On a small tracked robot the outer plate of each track is carried by square ties that stand on the inner plate. This part leads a tie's load back to the nearest frame post.

- Post: 25 × 40 mm box tube. Its 25 mm wide side faces the tie, and its outer side touches the back of the 5 mm inner plate.
- Tie: 40 × 40 mm, on the far side of that plate. Its centre is 36 mm from the post's side at the rear of the robot and 47 mm at the front. One part must serve both places and back the whole tie.
- Load: 3 kN, up or down, 124 mm outside the plate's back face.
- Free depth behind the plate: 79 mm.
- Mud and washing down.
- 24 a year.

The load acts far outside the plate, so it mostly twists this part about the line from tie to post. That calls for a closed section. I take 25 × 40 × 3 mm box tube in S355, which lies flush with the post on both faces.

Its axis is 12.5 mm behind the plate, so the torque is 3 kN × 136 mm = 408 N m. The wall encloses about 22 × 37 mm, and the shear stress is 408,000 / (2 × 814 × 3) = 84 MPa. A solid 40 × 10 mm flat would see over 300 MPa and yield.

The front tie sets the length: 47 + 20 = 67 mm reaches its far edge, so I saw all of them to 68 mm. The rear ones then run 12 mm past their tie, which does no harm and saves a second length. Square saw cuts are all that the welds need.

The model, in FreeCAD:

```python
"""Tie arm. Lies behind the inner track plate, and leads a tie's moment to the post"""

import FreeCAD as App
import Part
from FreeCAD import Vector

TIE_ARM_L = 68
BEAM = 40
BEAM_WALL = 3
TUBE_CORNER = 1.5
POST_T = 25


def rounded_bar(width, height, radius, length):
    bar = Part.makeBox(width, height, length, Vector(-width / 2, -height / 2, 0))
    corners = [e for e in bar.Edges if e.BoundBox.ZLength > length / 2]
    return bar.makeFillet(radius, corners)


def box_tube(width, height, wall, length):
    outer = rounded_bar(width, height, TUBE_CORNER * wall, length)
    inner = rounded_bar(width - 2 * wall, height - 2 * wall, (TUBE_CORNER - 1) * wall, length)
    return outer.cut(inner)


arm = box_tube(POST_T, BEAM, BEAM_WALL, TIE_ARM_L)

result = arm
Part.show(result)
```
